Flash lamps vary from shot to shot, so a photodiode beside the beam watches each flash. We need the piece that sends it 5 to 12% of the light at a right angle and lets the rest go straight on, from 220 to 950 nm.

The beam is parallel and 3.5 mm wide. It runs level through a black aluminium block. A slot open at the top crosses it at 45°: 13 mm long overall with round ends, 3.4 mm wide and 11 mm deep, its floor 5 mm below the beam's axis. The slot's middle is on the axis. The diode sits behind a 3.5 mm bore that meets the beam at a right angle at the slot's middle. The straight beam may shift sideways by 0.5 mm at most. Nothing may press on the optics. 1,000 a year.

A bare quartz face at 45° reflects 4 to 5.5%, so a plain plate with two faces gives 8 to 10%. As it leaves the plate, that is inside the range with no coating to age, and quartz passes 220 nm.

The plate is cut from polished sheet, 9 × 11 × 1 mm. Two strips of the same sheet, 9 × 2.5 mm, are bonded across its back, one at the top and one at the foot. At 1 mm it moves the straight beam by about 0.33 mm; a 2 mm plate would exceed the 0.5 mm allowed.

The strips are bonded flat against the slot's flank farther from the lamp, which sets the 45° without any clamp. The flank's straight part is 13 − 3.4 = 9.6 mm, so 9 mm of width fits. The beam's footprint is 5 mm long and lies up to 0.8 mm off the plate's middle, so it needs 3.3 of the 4.5 mm on that side. The height fills the slot, standing on its floor. The beam passes 3.25 to 6.75 mm above that floor, and the strips leave 2.5 to 8.5 mm open. Glue must stay out of that opening.

The strips are there for the diode's sake. Flat on the flank itself, the plate's two faces would throw the light 1.0 and 1.8 mm past the slot's middle, away from the lamp, and the 3.5 mm bore would pass only about 65% and 38% of the two reflections. That is 4.2 to 5.3% of the beam, under the 5% needed over most of the range. The strips hold the plate 1 mm off the flank, which at 45° moves both reflections 1.4 mm back toward the lamp. They then leave about 0.4 mm before and 0.4 mm past the bore's axis, and about 86% gets through, or 7 to 8.5% of the beam.

CAD program (build123d, mm):

```python
"""Beam divider, drawn lying flat, its back up: x is its width along the slot, y its height in it."""

from build123d import *

DIVIDER = (9, 11, 1)
STRIP_H = 2.5  # strips of the same sheet hold the plate off the flank, above and below the beam
UP = (Align.CENTER, Align.CENTER, Align.MIN)
DOWN = (Align.CENTER, Align.CENTER, Align.MAX)

with BuildPart() as plate:
    Box(*DIVIDER, align=DOWN)
    with GridLocations(1, DIVIDER[1] - STRIP_H, 1, 2):
        Box(DIVIDER[0], STRIP_H, DIVIDER[2], align=UP)

result = plate.part
```
